Room air that has cooled a condenser leaves a wall-hung cooler through the roof of its cover. This part is that roof.

- It closes the cover's folded walls, which measure 287 mm across and 153 mm from rear to front outside, with both front corners cut off by 15 x 15 mm. The joint is permanent and must look like one piece.
- The walls end 459 mm above the unit's underside; the finished height is 460 mm.
- A foam frame sticks to its underside and keeps the warm air from turning back. The frame's opening is 226 mm wide and runs from 29.5 to 141.5 mm in front of the rear edge.
- Airflow is 160 m³/h, at about 45 °C in a 35 °C room.
- A 12 mm test finger must not pass.
- It is seen from above, in an indoor workshop.
- Yearly need: 3,000.

A flat plate does this job, so there is nothing to fold. It is 1 mm steel DC01, turret punched and brushed, then welded onto the edges of the cover's walls. Its outline matches their outside, so the seam can be dressed flush before both are powder coated together.

The air leaves through eleven rows of slots. Each slot is 5 mm wide, which stops a 12 mm finger, and 31 or 49 mm long. Together they open about 10,400 mm², so 160 m³/h leaves at 4.3 m/s.

The slot field measures 211 x 107 mm and starts 33.5 mm from the rear edge. That puts every slot inside the foam frame's opening, with 1 mm to spare at the front and 4 mm at the rear, and leaves a plain border for the foam to stick to. Webs of 5 mm between slot ends and 5.2 mm between rows hold the field together. Rows of four long slots alternate with rows of mixed lengths.

The part in CadQuery (millimetres):

```python
"""Cover top."""

import cadquery as cq

SHEET = 1
WIDTH = 287
DEPTH = 153
CHAMFER = 15
SLOT, LONG_SLOT, SHORT_SLOT, SLOT_WEB, VENT_PITCH = 5, 49, 31, 5, 10.2
TOP_VENT_Y, TOP_ROWS = -36, 11
PLAN = [(-WIDTH / 2, 0), (-WIDTH / 2, CHAMFER - DEPTH), (CHAMFER - WIDTH / 2, -DEPTH),
        (WIDTH / 2 - CHAMFER, -DEPTH), (WIDTH / 2, CHAMFER - DEPTH), (WIDTH / 2, 0)]


def vent_field(rows, first):
    """Slots in rows toward -y: four long ones, then three short and two long ones, in turn."""
    patterns = [[LONG_SLOT] * 4, [SHORT_SLOT, LONG_SLOT] * 2 + [SHORT_SLOT]]
    field = cq.Workplane("XY")
    for kind, lengths in enumerate(patterns):
        x = -(sum(lengths) + SLOT_WEB * (len(lengths) - 1)) / 2
        for length in lengths:
            points = [(x + length / 2, -row * VENT_PITCH) for row in range(rows) if (row + first) % 2 == kind]
            field.add(cq.Workplane("XY").pushPoints(points).slot2D(length, SLOT).extrude(SHEET))
            x += length + SLOT_WEB
    return field


result = (
    cq.Workplane("XY")
    .polyline(PLAN)
    .close()
    .extrude(SHEET)
    .cut(vent_field(TOP_ROWS, 0).translate((0, TOP_VENT_Y, 0)))
)
```
